A gantry robot's beam stands on two hollow columns. Each column shell is made of two identical pieces that meet on the column's vertical mid-plane; design that piece.

- Height 1,680 mm between a foot plate and a head plate, both flat and square to the axis.
- Four gussets, 12 mm thick, brace the head plate. They meet the shell 200 mm from the axis, at 45° to the beam.
- Floor anchors stand 270 mm from the axis; their M20 nuts need room for a socket.
- One complete column carries 12 kN down, 9 kN m of tilt and 2.8 kN sideways at its top.
- The 2.8 kN may move the top by 0.2 mm at most.
- A rare buffer hit puts 32 kN sideways on the top.
- Indoors, coolant mist.
- 240 pieces a year.

Sway decides the section, so I want a wide, closed shell that also gives the diagonal gussets a flat to stand on. A regular octagon 400 mm across flats does both and stays inside the anchors.

Each half is a laser-cut S235 blank, 10 mm thick, with four 45° bends at 15 mm inside radius. Splitting the octagon leaves the profile open for the press brake. The split runs through the middle of two opposite flats, so the long seams stay away from the bends and two identical pieces close the section.

The closed octagon has I = 0.0547 × (400⁴ − 380⁴) = 2.6 × 10⁸ mm⁴. The top then moves 2,800 × 1,680³ / (3 × 210,000 × 2.6 × 10⁸) = 0.08 mm, with the foot taken as rigid. A buffer hit stresses the foot with 32,000 × 1,680 / (1.2 × 10⁶) = 45 MPa and the tilt adds 8 MPa, so strength doesn't decide.

The model, in CadQuery:

```python
"""Column half."""

import math
import cadquery as cq

COLUMN_AF = 400
COLUMN_L = 1680
COLUMN_BEND = 15
COLUMN_T = 10


def octagon(inset):
    """A full-length octagonal bar with rounded corners, inset from the column's outside."""
    across = (COLUMN_AF - 2 * inset) / math.cos(math.pi / 8)
    return (
        cq.Workplane("XY")
        .polygon(8, across)
        .extrude(COLUMN_L)
        .edges("|Z")
        .fillet(COLUMN_BEND + COLUMN_T - inset)
        .rotate((0, 0, 0), (0, 0, 1), 22.5)
    )


half = (
    octagon(0)
    .cut(octagon(COLUMN_T))
    .cut(cq.Workplane("XY").box(2 * COLUMN_AF, COLUMN_AF, COLUMN_L, centered=(True, False, False)))
)

result = half
```
